A light sensor looks across a crane carriage at a reflector about 1 m away, 34 mm high at its smallest. The bracket holds the sensor on a flat sheet-metal shelf, which is the datum. The shelf has two M3 threads for the bracket, 22 and 32 behind the sensor's front end and 13 from the side on which the sensor is screwed. The sensor is 37 long, 12 thick and 26 high. Its two M3 threads are 25 apart along the beam, the first 6 behind its front end, and 27 above the shelf, so that its underside stands 20 up and its plug has room behind and below. It weighs 35 g, but hands will knock it during service. Two go into each machine, which makes 48 a year.

Aim is everything: a tilt of 1° moves the spot by 17.5 mm at 1 m, off the reflector's edge. The weight is nothing, but a knock must not bend the bracket, so it is stainless 304, 2.5 thick, and not thin aluminium.

It is a plain angle, cut by laser and folded once, then deburred and painted. The upright leg is 46 high, to the sensor's top, and 37 long like the sensor, so it backs the whole housing. Two M3 screws hold the sensor at 27 above the shelf.

The foot, 19 deep, points away from the sensor. Both pairs of screws are then reached from the open side. The foot's two M3 stand 13 out, clear of the bend and of the leg.

The model, in OpenSCAD:

```openscad
// Beam sensor bracket.

$fn = 96;
eps = 0.5;

CLEARANCE = 3.4;  // M3
BEAM_SENSOR = [37, 12, 26];
BEAM_SENSOR_Z = 20;
BEAM_BRACKET_T = 2.5;
BEAM_BRACKET_FOOT = 19;
BEAM_BRACKET_HEIGHT = BEAM_SENSOR_Z + BEAM_SENSOR[2];
BEND_RADIUS = BEAM_BRACKET_T;  // inside

// A rectangle from the origin with its corner at the origin rounded.
module rounded(size, radius) {
    translate([radius, radius]) circle(radius);
    translate([radius, 0]) square([size[0] - radius, size[1]]);
    translate([0, radius]) square([size[0], size[1] - radius]);
}

// The section of the bent sheet.
module bent(size, thickness, radius) {
    difference() {
        rounded(size, radius + thickness);
        translate([thickness, thickness]) rounded(size, radius);
    }
}

// Clearance hole for a screw that bears at z = 0.
module clear(grip) {
    translate([0, 0, -grip - eps])
        cylinder(d = CLEARANCE, h = grip + 2 * eps);
}

module beam_sensor_bracket() {
    difference() {
        rotate([90, 0, 90])
            linear_extrude(BEAM_SENSOR[0])
                bent([BEAM_BRACKET_FOOT, BEAM_BRACKET_HEIGHT], BEAM_BRACKET_T, BEND_RADIUS);

        // bracket screws
        for (x = [22, 32])
            translate([x, 13, BEAM_BRACKET_T])
                clear(BEAM_BRACKET_T);

        // sensor screws
        for (x = [6, 31])
            translate([x, BEAM_BRACKET_T, 27])
                rotate([-90, 0, 0])
                    clear(BEAM_BRACKET_T);
    }
}

beam_sensor_bracket();
```
